This is the floor of a transport robot's welded frame. Datum: robot centre, x across, y lengthwise. 200 a year.

- Locates two 8 mm walls (inner faces x = ±254, 30 mm tabs at y = ±200) and two 5 mm walls (inner faces y = ±250, 30 mm tabs at x = ±220). They carry the payload.
- Clears 200 mm drive wheels at y = 0, axles 70 mm above its top and moving ±8 mm, with their arms from x = ±279 outward and the arms' screw heads from x = ±271.
- Clears casters sweeping 148 mm circles at (±240, ±400).
- Clears 118 mm pulleys at (±162, ±182); a 5.6 mm thick belt is threaded past them from below.
- Leaves 1 mm all round a hatch of 454 by 494 mm with 65 mm corners, which closes the middle.
- Gives drills access at (±239.5, ±184) and 32 mm either side in y.
- Takes M5 at (±185, ±470), (±168, 470), (0, 520); M4 at (-372, -355 ±40), (±78, 344 ±22), (±33, 405).
- Stays inside a body 800 by 1,150 mm, ends bowed to 1,625 mm radius. Its edge runs 5.5 mm inside that outline, flush with a rim on top; covers and bumpers lie against both.

The walls are the beams, so the plate mainly holds them square and closes the bottom. 5 mm S355 does that, welds well and leaves enough metal for M5 threads. Every opening is a through cut, so one laser program makes the outline, and tapping follows in a jig.

The wall slots are 0.3 mm wider than the walls on each side, so the frame locates itself before welding. The wheel notches start at x = 270, 9 mm inside the arms but only 1 mm inside their screw heads, which dip 2 mm below the plate's top when a wheel is at its lowest. The notches are 184 mm long. At its lowest a wheel is 157 mm long at the plate's top, which leaves 13 mm at each end. The caster wells are 158 mm across, 5 mm clear all round.

The middle opening measures 456 by 496 mm. Its 66 mm corner radii are concentric with the pulleys, so a gap of 6.9 mm lets the belt pass. Twelve 10 mm holes admit short drills to the supports above.

CAD program (build123d, mm):

```python
"""Base plate."""

from functools import cache
from math import asin, atan2, cos, degrees, hypot, radians, sin
from build123d import *

HALF_W, HALF_L = 400, 575
BOW_R, CORNER_R, CORNER_FLAT = 1625, 40, 8
BOW_ANGLE = degrees(asin((HALF_W - CORNER_R) / hypot(BOW_R - CORNER_R, CORNER_FLAT)) - atan2(CORNER_FLAT, BOW_R - CORNER_R))
BOW_Y = BOW_R - HALF_L
CORNER_X = HALF_W - CORNER_R
CORNER_Y = BOW_Y - (BOW_R - CORNER_R) * cos(radians(BOW_ANGLE)) + CORNER_FLAT * sin(radians(BOW_ANGLE))
SPEAKER_Y = -355
BASE_T = 5
RIM_INSET = 5.5
WALL_X = 254
WALL_T = 8
BAY_Y = 250
BULKHEAD_T = 5
TAB_L = 30
TAB_PLAY = 0.3
WALL_TAB = 200
BULKHEAD_TAB = 220
LEDGE = 25
KERB = 4
LEDGE_Y = 184
LEDGE_PITCH = 32
LEDGE_X, CORBEL_Y = (wall - (LEDGE + KERB) / 2 for wall in (WALL_X, BAY_Y))
HATCH_X = 228
HATCH_Y = 248
HATCH_R = 66
NOSE_POSTS = [(side * 185, -470) for side in (1, -1)]
EARTH_AT = (0, 520)
CASTER_X = 240
CASTER_Y = 400
CASTER_WELL = 158
BATTERY_SCREWS = [(side * 168, 470) for side in (1, -1)]
CHOPPER_AT, CHOPPER_BOLTS = (0, 344), (78, 22)
CONTACTORS_AT, CONTACTOR_BOLT = [(305, 420), (0, 405)], 33
SPEAKER_X, SPEAKER_BOLT = -372, 40


def corners(x, y, about=(0, 0)):
    return [(about[0] + sx * x, about[1] + sy * y) for sx, sy in ((1, -1), (-1, -1), (1, 1), (-1, 1))]


def pair(x, y, about=(0, 0)):
    return [(about[0] + side * x, about[1] + side * y) for side in (1, -1)]


def both_ends(points):
    return [(end * x, end * y) for end in (1, -1) for x, y in points]


def holes(d, points):
    """Round holes in the sketch that is open."""
    with Locations(*points):
        Circle(d / 2, mode=Mode.SUBTRACT)


def window(x0, x1, y0, y1, r, mode=Mode.SUBTRACT):
    """A rectangle with round corners in the sketch that is open."""
    with Locations(((x0 + x1) / 2, (y0 + y1) / 2)):
        RectangleRounded(abs(x1 - x0), abs(y1 - y0), r, mode=mode) if r else Rectangle(abs(x1 - x0), abs(y1 - y0), mode=mode)


def on_bow(angle, inset=0):
    return (BOW_R - inset) * sin(radians(angle)), BOW_Y - (BOW_R - inset) * cos(radians(angle))


def on_corner(angle, inset=0):
    return CORNER_X + (CORNER_R - inset) * sin(radians(angle)), CORNER_Y - (CORNER_R - inset) * cos(radians(angle))


@cache
def plan(inset=0, z=0):
    """The robot's outline from above, drawn in by inset."""
    with BuildSketch(Plane.XY.offset(z)) as outline:
        with BuildLine():
            x, y = on_bow(BOW_ANGLE, inset)
            ThreePointArc((-x, y), on_bow(0, inset), (x, y))
            corner = [Line((x, y), on_corner(BOW_ANGLE, inset)), ThreePointArc(*[on_corner(angle, inset) for angle in (BOW_ANGLE, 45, 90)])]
            mirror(corner, Plane.YZ)
            mirror(about=Plane.XZ)
            for side in (1, -1):
                Line((side * (HALF_W - inset), CORNER_Y), (side * (HALF_W - inset), -CORNER_Y))
        make_face()
    return outline.sketch if outline.face().normal_at().Z > 0 else Sketch([-outline.sketch.face()])


CASTERS = corners(CASTER_X, CASTER_Y)
LEDGES = corners(LEDGE_X, LEDGE_Y)
LOWER_POSTS = both_ends(NOSE_POSTS) + BATTERY_SCREWS
BASE_M5 = LOWER_POSTS + [EARTH_AT]
BASE_M4 = pair(0, SPEAKER_BOLT, (SPEAKER_X, SPEAKER_Y)) + corners(*CHOPPER_BOLTS, CHOPPER_AT) + pair(CONTACTOR_BOLT, 0, CONTACTORS_AT[1])


@cache
def make_base_plate():
    with BuildPart() as plate:
        with BuildSketch():
            add(plan(RIM_INSET))
            for side in (1, -1):
                window(side * (WALL_X + WALL_T + 8), side * 2 * HALF_W, -92, 92, 12)
            holes(CASTER_WELL, CASTERS)
            window(-HATCH_X, HATCH_X, -HATCH_Y, HATCH_Y, HATCH_R)  # the lift's belt, 5.6 thick, passes between this edge and the pulleys
            with Locations(*corners(WALL_X + WALL_T / 2, WALL_TAB)):
                Rectangle(WALL_T + 2 * TAB_PLAY, TAB_L + TAB_PLAY, mode=Mode.SUBTRACT)
            with Locations(*corners(BULKHEAD_TAB, BAY_Y + BULKHEAD_T / 2)):
                Rectangle(TAB_L + TAB_PLAY, BULKHEAD_T + 2 * TAB_PLAY, mode=Mode.SUBTRACT)
            holes(10, LEDGES + [at for ledge in LEDGES for at in pair(0, LEDGE_PITCH, ledge)])  # the welded ledges are drilled through these, with short tools
            holes(5, BASE_M5)
            holes(4, BASE_M4)
        extrude(amount=BASE_T)
    return plate.part


result = make_base_plate()
```
